The saddle of a child's balance bike is a foam cushion in a stretched cover. This part is the stiff base under the foam.

Datum: lowest point of the saddle's underside, x rearward.

- Cushion: about 195 mm long and 125 wide, from x = -106 to 91. The foam laps round the base's edge.
- Cover: 1 mm vinyl, folded under and held by staples with 6 mm legs.
- Post: 18 mm wide, with its top hollowed to R289 from x = -84 to 25. Glue and two 5 mm countersunk screws, 6.5 and 11.5 degrees forward of the datum.
- Tail: two M5 screws from below at x = 63, 18 mm either side of the middle, into tee nuts with barrels 6.5 mm across and 5 long.
- 500 N at x = 45, where the child sits.
- Air must get in and out of the foam.
- 20,000 a year.

The load sits 20 mm behind the end of the post, so the base works as a short cantilever: 10 Nm on a section 114 mm wide. At 6 mm thick that is about 15 MPa, easy for birch plywood. At 4 mm it would be over 30, and the staples would come through; at 6 mm their legs stop 1 mm short of the foam.

To follow the post's R289 it is laminated from veneers in a heated form, then drilled and trimmed. It curves one way only, so the veneers need no cuts.

Its outline lies 5 mm inside the cushion's, which leaves room for the foam's lip, so no hard edge is felt through the cover. Two holes are countersunk to 10.2 mm for the post screws, and two of 6.5 mm take the tee nuts. Two more, 5.5 mm, let the foam breathe.

The model, in FreeCAD:

```python
"""Saddle board."""

import math

import FreeCAD as App
import Part
from FreeCAD import Vector

BELLY_R = 290
SADDLE = [(-106, 0, 0), (-106, 27, 25), (-40, 31, 90), (25, 65, 70), (91, 58, 42), (91, 0, 0)]  # x, half width, corner radius
COVER_T = 1
BOARD_T = 6
BOARD_INSET = 5
BOARD_HOLE, BOARD_SINK, BOARD_VENTS = 5.5, 10.2, (-22, 22)
POST_SCREWS = (-11.5, -6.5)
TAIL_TOUCH = 12.5
TAIL_SCREWS = (-18, 18)
TEE_D = 6.5


def outline(corners):
    """A face through corners (x, y, radius)."""
    points = [Vector(x, y, 0) for x, y, _ in corners]
    arcs = []
    for i, (_, _, r) in enumerate(corners):
        corner = points[i]
        back = (points[i - 1] - corner).normalize()
        ahead = (points[(i + 1) % len(points)] - corner).normalize()
        half_angle = back.getAngle(ahead) / 2
        reach = r / math.tan(half_angle)
        middle = (back + ahead).normalize() * (r / math.sin(half_angle) - r)
        arcs.append(Part.Arc(corner + back * reach, corner + middle, corner + ahead * reach))
    edges = []
    for i, arc in enumerate(arcs):
        edges.append(Part.LineSegment(arcs[i - 1].EndPoint, arc.StartPoint).toShape())
        edges.append(arc.toShape())
    return Part.Face(Part.Wire(edges))


def both_sides(half):
    """Corners from centre line to centre line, completed by their mirror image."""
    return [(x, -y, r) for x, y, r in half[1:-1]] + half[-2:0:-1]


def under_saddle(angle, across=0, depth=0):
    """A place on the saddle's underside, or depth above it, with z pointing into the saddle."""
    swing = App.Placement(Vector(0, across, BELLY_R), App.Rotation(Vector(0, 1, 0), -angle))
    return swing * App.Placement(Vector(0, 0, depth - BELLY_R), App.Rotation())


# the curved layer that the board is cut from
axis_start, axis_dir = Vector(0, -100, BELLY_R), Vector(0, 1, 0)
layer = Part.makeCylinder(BELLY_R - COVER_T, 200, axis_start, axis_dir).cut(
    Part.makeCylinder(BELLY_R - COVER_T - BOARD_T, 200, axis_start, axis_dir)
)

board = (
    outline(both_sides(SADDLE))
    .makeOffset2D(-BOARD_INSET)
    .extrude(Vector(0, 0, 60))
    .common(layer)
)

# countersunk screw, open above the head
sink_depth = (BOARD_SINK - BOARD_HOLE) / 2
profile = Part.makePolygon([
    Vector(0, 0, -20),
    Vector(0, BOARD_HOLE / 2, -20),
    Vector(0, BOARD_HOLE / 2, -sink_depth),
    Vector(0, BOARD_SINK / 2, 0),
    Vector(0, BOARD_SINK / 2, 10),
    Vector(0, 0, 10),
    Vector(0, 0, -20),
])
screw = Part.Face(profile).revolve(Vector(0, 0, 0), Vector(0, 0, 1), 360)
for a in POST_SCREWS:
    post_screw = screw.copy()
    post_screw.Placement = under_saddle(a, depth=COVER_T + BOARD_T)
    board = board.cut(post_screw)

for y in TAIL_SCREWS:
    tee = Part.makeCylinder(TEE_D / 2, 40)
    tee.Placement = under_saddle(TAIL_TOUCH, y, -20)
    board = board.cut(tee)

vents = [
    Part.makeCylinder(BOARD_HOLE / 2, 40, Vector(0, y, -20))
    for y in BOARD_VENTS  # they let the foam breathe
]

result = board.cut(vents)
Part.show(result)
```
